- Holds a small flight display level in front of a seated pilot, on a leaning frame post that must not be drilled.
- Post: 25 × 25 mm tube, leaning 30° from upright, away from the pilot. Seen from above it leans 60° off the pilot's left-right line, ahead and to the right.
- Datum: a point on the post's axis.
- Display: 90 wide, 14 deep, 34 high, 35 g. Its middle is 51 mm to the pilot's left of the datum and 36 mm nearer the pilot, at the same height. Two M3 threads, 6 mm deep, are in its back, 2 mm right and 18 mm left of its middle.
- Four 2.5 mm leads lie on the post's inner face, in a band 14 mm wide, and must pass.
- A matching clamp half, 22 mm long and 46 wide, comes from behind with 3.5 mm tapping screws 17.5 mm to each side of the axis.
- Vibration; one a year.

The awkward part is the angle: the post leans and the display must be level and face the pilot. A printed piece in nylon powder can have the skewed arm built in, with no joint to work loose, and one a year needs no tooling.

The root is half a clamp, 22 mm along the post and 46 mm wide like its counterpart. The halves stay 1 mm apart on the post, so the two screws pull them tight on it. Their pilot holes are 2.8 mm. A channel 18 mm wide leaves 4.5 mm of height over the post's face for the leads.

The arm is 18 mm high and runs behind the display. It is up to 22 mm deep near the clamp, where a knock would bend it most, and thins to a 4 mm ear at the screws. An M3 × 8 screw then reaches 4 mm into the 6 mm thread. The ear's two holes are 3.4 mm.

The part in CadQuery (millimetres):

```python
"""Display bracket. A clamp half with a level arm, which holds the status display by its back.

The origin is the datum on the post's axis (the post is called strut here). x runs up the leaning post, and z square off its inner face, so the level arm lies askew."""

import cadquery as cq

ARMS = 6
ARM_ANGLE = 360 // ARMS
BEAM_W = 25
STRUT_H = 25
M3_HOLE = 3.4
TAPPING_PILOT = 2.8
STRUT_LEAN = 30  # the post's lean in degrees
DEVICE_ARM = 4
CLAMP_L = 22
CLAMP_W = 46
CLAMP_H = 18
CLAMP_GAP = 1
CLAMP_SCREW_Y = 17.5
CLAMP_BORE = BEAM_W + 0.8
STATUS_SIZE = (90, 14, 34)
STATUS_OFF = (51, 36, 0)
STATUS_SCREW_XS = (-2, 18)
STATUS_EAR = 18
STATUS_EAR_T = 4
LEAD_NOTCH = (18, 9)


def clamp_half(length, height, hole=TAPPING_PILOT, depth=13):
    """Half of a clamp round the strut, from just above its middle plane up to height."""
    screws = (
        cq.Workplane("XY")
        .pushPoints([(0, s * CLAMP_SCREW_Y) for s in (-1, 1)])
        .circle(hole / 2)
        .extrude(depth)
    )
    return (
        cq.Workplane("XY", origin=(0, 0, CLAMP_GAP / 2))
        .rect(length, CLAMP_W)
        .extrude(height - CLAMP_GAP / 2)
        .edges("|Z")
        .fillet(4)
        .faces(">Z")
        .edges()
        .chamfer(1)
        .cut(cq.Workplane("XY").box(length, CLAMP_BORE, STRUT_H))
        .cut(screws)
    )


# the post's directions, and the level display's place as seen from the post
DEVICES = cq.Location((0, 0, 0), (0, 0, 1), ARM_ANGLE * DEVICE_ARM) * cq.Location((0, 0, 0), (0, 1, 0), STRUT_LEAN - 90)
level, back = DEVICES.inverse * cq.Location(STATUS_OFF), -STATUS_SIZE[1] / 2
root, tip, heel = -STATUS_SIZE[0] / 2, STATUS_SCREW_XS[1] + 7, STATUS_SCREW_XS[0] - 8

ear_screws = (
    cq.Workplane(cq.Plane(level * cq.Location((0, back, 0), (1, 0, 0), -90)))
    .pushPoints([(x, 0) for x in STATUS_SCREW_XS])
    .circle(M3_HOLE / 2)
    .extrude(3 * STATUS_EAR_T / 2, both=True)
)

bracket = (
    cq.Workplane(cq.Plane(level))
    .polyline([
        (root, back),
        (root, back - 12),
        (heel - 16, back - 22),
        (heel, back - STATUS_EAR_T),
        (tip, back - STATUS_EAR_T),
        (tip, back),
    ])
    .close()
    .extrude(STATUS_EAR / 2, both=True)
    .cut(cq.Workplane("XY").box(4 * CLAMP_L, CLAMP_W - 6, 2 * CLAMP_H))
    .union(clamp_half(CLAMP_L, CLAMP_H + 3))
    .cut(cq.Workplane("XY", origin=(0, 0, STRUT_H / 2)).box(CLAMP_L, *LEAD_NOTCH))
    .cut(ear_screws)
)

result = bracket
```
